The undriven end of a 50 mm aluminium roller runs on this journal at up to 2,000 rpm, under a radial load of at most 30 N and a steady axial push of 40 N from its bearing. The roller's tube is recessed to 42 mm diameter, 18 mm deep from its end face, which is the datum; a 12 x 28 x 8 mm ball bearing, whose inner ring is 17.1 mm outside, starts 4.6 mm beyond that face. Once joined, the roller is ground to 0.02 mm of run-out and balanced, the bearing must stay on the journal when its housing is pulled off, and 12 are built a year.

Run-out decides this part, so every diameter is turned on one axis, and a 4 mm centre hole in the tip lets the finished roller be ground on that same axis. Its cone is 60°, like the grinding centre, whose point reaches 2 / tan 30° = 3.5 mm below the tip's face; a 2 mm pilot hole, which reaches 4 mm, keeps that point clear. In a 90° cone, only 2 mm deep, the centre would touch bottom with its point and leave the roller loose. The journal at the driven end needs the same hole, 4 mm wide with a 2 mm pilot, which is asked of its designer.

The plug is 42.05 mm in diameter and 18 mm long, a press fit that fills the recess and ends flush with the tube. Its wide face leaves metal that can be drilled away for balance.

A 16 mm collar, 4.6 mm long, sets the bearing's place. It is smaller than the inner ring, so it cannot rub on the shields. The 12 mm seat is up to 0.011 mm oversize, a light press that keeps the bearing on when the housing comes away.

The material is 303 stainless, which turns cleanly and needs no coating that would alter the seat. Bending is slight: 30 N at 4 mm from the collar gives 120 / 170 = 0.7 MPa.

The model, in build123d:

```python
"""Idle journal."""

from build123d import *

LEAD_IN = 0.5
B6001 = (12, 17.1, 28, 8)
PLUG_D = 42.05
PLUG_L = 18
COLLAR_OF_JOURNAL = 16
CENTRE_HOLE_D = 4  # mouth of the 60° cone
PILOT_D = 2
PILOT_DEPTH = 4  # below the tip's face, clear of the grinding centre's point
HANGER_GAP = 2
HANGER_SEAT = 12
WAVE_H = 1.4  # the wave washer behind the idle bearing
DRIVE_NECK = HANGER_GAP + HANGER_SEAT - B6001[3]
IDLE_NECK = DRIVE_NECK - WAVE_H
DRIVE_STUB_D = 10


def turned(profile):
    """A solid of revolution about z, from (radius, z) corners."""
    with BuildPart() as solid:
        with BuildSketch(Plane.XZ):
            Polygon(*profile, align=None)
        revolve(axis=Axis.Z)
    return solid.part


def journal_profile(neck, stub):
    """(radius, z) from the plug's inner end outward; z = 0 is flush with the tube."""
    seat, end = B6001[0] / 2, neck + B6001[3] + LEAD_IN
    corners = [(PLUG_D / 2 - LEAD_IN, -PLUG_L), (PLUG_D / 2, LEAD_IN - PLUG_L), (PLUG_D / 2, 0), (COLLAR_OF_JOURNAL / 2, 0), (COLLAR_OF_JOURNAL / 2, neck), (seat, neck), (seat, end - LEAD_IN), (seat - LEAD_IN, end)]
    if stub:
        corners += [(DRIVE_STUB_D / 2, end), (DRIVE_STUB_D / 2, end + stub - LEAD_IN), (DRIVE_STUB_D / 2 - LEAD_IN, end + stub)]
    return corners


IDLE_JOURNAL = journal_profile(IDLE_NECK, 0)
profile = IDLE_JOURNAL

tip = profile[-1][1]

cone_depth = (CENTRE_HOLE_D - PILOT_D) / 2 * 3**0.5  # 60°
drill_point = PILOT_D / 2 / 3**0.5  # 120°

result = turned([(0, -PLUG_L), *profile, (CENTRE_HOLE_D / 2, tip), (PILOT_D / 2, tip - cone_depth), (PILOT_D / 2, tip - PILOT_DEPTH + drill_point), (0, tip - PILOT_DEPTH)])
```
